For fine setting, a loose ring is clamped to a handwheel and then nudged by a screw. It runs on the handwheel's 27.96 mm hub, in an 8.1 mm gap between the wheel and a backing disc 68 mm across. An M6 thumb screw in the wheel, on a 28 mm radius, presses it against the disc at any angle.

At 58 mm radius a fine screw pushes on one side and a spring, 8 mm outside and 5.4 mm inside, pushes back with 48 to 103 N. The screw meets a 4 x 12 mm dowel that the ring carries; the spring passes over the dowel's other end and bears on the ring itself. Screw and spring sit in a fixed head with a slot 18.5 mm wide, which begins 48 mm from the axis; the dowel moves 2 mm each way. Two per table, 60 a year; light oil and some coolant.

Free running when loose and no rock when clamped both depend on thickness. The ring is cut by laser from thicker C45 plate, faced and bored, then ground on both faces to 8 mm, for 0.1 mm of play in the gap. The 28 mm bore leaves 0.04 mm on the hub.

At 72 mm across, it gives the thumb screw a full track to press on at any angle, and stays 12 mm clear of the fixed head. Only a tongue, 8 mm wide, reaches into the head's slot, out to 64 mm radius. At full spring force its root sees 103 x 22 / 85 = 27 MPa, and 6.5 mm fillets ease the corner.

The dowel is pressed through the tongue in a reamed hole. It is an unhardened pin (ISO 2338), so the screw's tip will wear it in time, but it spares the ring and can be renewed. Its other end can stand inside the spring and keep it centred.

The model, in CadQuery:

```python
"""Fine ring."""

import cadquery as cq

TIGHT = 0.02  # interference of the dowel
FINE_RING_D, FINE_RING_T, FINE_RING_BORE, TONGUE_W, TONGUE_R, FINE_R = 72, 8, 28, 8, 64, 58
FINE_PIN = (4, 12)

tongue = cq.Workplane("XY").box(TONGUE_R, TONGUE_W, FINE_RING_T, centered=(False, True, False))

ring = (
    cq.Workplane("XY")
    .circle(FINE_RING_D / 2)
    .extrude(FINE_RING_T)
    .union(tongue)
)
ring = ring.edges("|Z").edges("<X").fillet(6.5)
ring = ring.faces(">X").edges("|Z").fillet(1.5)
ring = ring.faces(">Z").workplane(origin=(0, 0, 0)).hole(FINE_RING_BORE)

anvil_pin = (
    cq.Workplane("XZ", origin=(FINE_R, 0, FINE_RING_T / 2))
    .circle((FINE_PIN[0] - TIGHT) / 2)
    .extrude(TONGUE_W, both=True)
)

result = ring.cut(anvil_pin)
```
